Close the rear end of a hollow base beam, 150 × 120 mm outside with 6 mm walls and 12 mm outer corners, and give the access ramp its fixing there. The ramp's 5 mm thick crossbar lies against the closure and is held by one M8 × 20 screw on the beam's axis; the other side of the ramp has the same fixing. Take 2.5 kN downward on one screw, for a wheelchair, its user and a helper standing to one side. Nobody can reach inside the beam once it is closed. Eighty a year.

With the beam's inside out of reach, the closure itself has to carry the thread. An 8 mm S235 plate gives the M8 screw one diameter of engagement, and 2,500 N across it makes 2,500 / (8 × 8) = 39 MPa of bearing pressure. The screw passes the 5 mm crossbar and has 15 mm left, so it goes right through the plate into the hollow beam and cannot bottom.

The plate is 144 × 114 mm with 10 mm corners. That leaves a 3 mm step to the beam's outside all round, where a fillet weld sits without standing proud. Laser cutting gives outline and hole in one operation; the thread follows.

CAD program (CadQuery, mm):

```python
"""Beam cap."""

import cadquery as cq

BEAM = (150, 120, 6, 12)
BEAM_CAP = 8

result = (
    cq.Workplane("XY")
    .box(BEAM[0] - 6, BEAM[1] - 6, BEAM_CAP, centered=(True, True, False))
    .edges("|Z")
    .fillet(10)
    .faces(">Z")
    .workplane()
    .hole(8)
)
```
